At the shoulder of a robot arm, a servo motor drives three gears at once through this part. All positions are from the motor's flange face. The shaft is 22 mm in diameter and 35 mm long, with a 6 mm key that stands 13.5 mm from the axis and an M6 thread in its end; the motor's pilot is 6 mm high. The three gears have 55 teeth of module 1.25 and 20° pressure angle. They turn about centres 45 mm from the shaft's axis, and their teeth lie between 57 and 69 mm. From 72 mm on, an opening 34 mm wide is free round the axis. Peak torque is 20 N m, speed is about 3,050 rpm, and the gears run in grease. We need 1,000 a year.

A 45 mm centre distance with 55 teeth of module 1.25 leaves 17 teeth here. Their root circle is 18 mm across, smaller than the shaft, so the teeth cannot sit over it. The part is a 36 mm sleeve on the shaft, then a 17.5 mm neck, then the teeth beyond the shaft's end.

The teeth run from 56 to 70 mm, 1 mm past the mating gears at each end. Shared by three meshes, 20 N m puts about 625 N on a tooth. The neck sees about 19 MPa in torsion.

It is turned from 16MnCr5, hobbed, broached and case-hardened for wear. The neck is 17 mm long and the sleeve's corner is cut back 4 mm, so that a 50 mm hob can run out. The keyway ends in a 3 mm chip groove for the broach. A 6.6 mm hole runs through the toothed end, and an M6 screw pulls the part onto the shaft.

The model, in CadQuery:

```python
"""Axis 2 pinion."""

import math
import cadquery as cq

LEAD = 0.5
CLEAR = {3: 3.4, 4: 4.5, 5: 5.5, 6: 6.6, 8: 9, 10: 11, 12: 13.5}

SHAFT, SHAFT_LONG, KEY_WIDTH, END_SCREW = 22, 35, 6, 6
PINION_SLEEVE, PINION_RELIEF, BACKLASH = (36, 8, 39), 4, 0.1  # diameter, from, to, measured from the motor's flange; its corner is relieved for a 50 mm hob
PINION_TEETH_Z = (56, 70)
KEYWAY_TO = SHAFT / 2 + 2.8  # DIN 6885, 6 x 6
MODULE, TEETH = 1.25, 17


def polar(r, angle):
    return r * math.cos(math.radians(angle)), r * math.sin(math.radians(angle))


def gear(module, teeth, z0, z1):
    """Involute teeth of 20 degrees, one of them on +x."""
    pitch = module * teeth / 2
    base, root, tip = pitch * math.cos(math.radians(20)), pitch - 1.25 * module, pitch + module

    def involute(r):
        return math.tan(math.acos(base / r)) - math.acos(base / r)

    def half(r):
        return math.degrees((math.pi * module / 2 - BACKLASH) / (2 * pitch) + involute(pitch) - involute(max(r, base)))

    flank = (root + tip) / 2
    wire = cq.Workplane("XY", origin=(0, 0, z0)).moveTo(*polar(root, -half(root)))
    for middle in (360 * k / teeth for k in range(teeth)):
        wire = (
            wire.threePointArc(polar(flank, middle - half(flank)), polar(tip, middle - half(tip)))
            .threePointArc(polar(tip, middle), polar(tip, middle + half(tip)))
            .threePointArc(polar(flank, middle + half(flank)), polar(root, middle + half(root)))
            .threePointArc(polar(root, middle + 180 / teeth), polar(root, middle + 360 / teeth - half(root)))
        )
    return wire.close().extrude(z1 - z0)


def pinion_neck(module, teeth):
    return min(module * (teeth / 2 - 1.25) - 0.3, 13)


def pinion_profile(module, teeth):
    """Sleeve, neck for the hob's run-out, and the blank of the teeth. The bore ends in a chip groove for the broach."""
    (d, mouth, shoulder), (start, end) = PINION_SLEEVE, PINION_TEETH_Z
    bore, deep = SHAFT / 2 + 0.01, SHAFT_LONG
    tip, neck, hole = module * (teeth / 2 + 1), pinion_neck(module, teeth), CLEAR[END_SCREW] / 2
    return [
        (bore + 1, mouth), (d / 2 - LEAD, mouth), (d / 2, mouth + LEAD),
        (d / 2, shoulder - PINION_RELIEF), (d / 2 - PINION_RELIEF, shoulder),
        (neck, shoulder), (neck, start), (tip, start), (tip, end), (hole, end),
        (hole, deep), (KEYWAY_TO + 0.4, deep), (KEYWAY_TO + 0.4, deep - 3), (bore, deep - 3), (bore, mouth + 1),
    ]


def cut_teeth(body, module, teeth, z0, z1):
    gaps = (
        cq.Workplane("XY", origin=(0, 0, z0))
        .circle(module * (teeth / 2 + 2))
        .extrude(z1 - z0)
        .cut(gear(module, teeth, z0, z1))
    )
    return body.cut(gaps)


part = cq.Workplane("XZ").polyline(pinion_profile(MODULE, TEETH)).close().revolve(360, (0, 0), (0, 1))

keyway = (
    cq.Workplane("XY", origin=(0, 0, PINION_SLEEVE[1]))
    .center(KEYWAY_TO / 2, 0)
    .rect(KEYWAY_TO, KEY_WIDTH)
    .extrude(SHAFT_LONG - 2 - PINION_SLEEVE[1])
)
part = part.cut(keyway)

result = cut_teeth(part, MODULE, TEETH, *PINION_TEETH_Z)
```
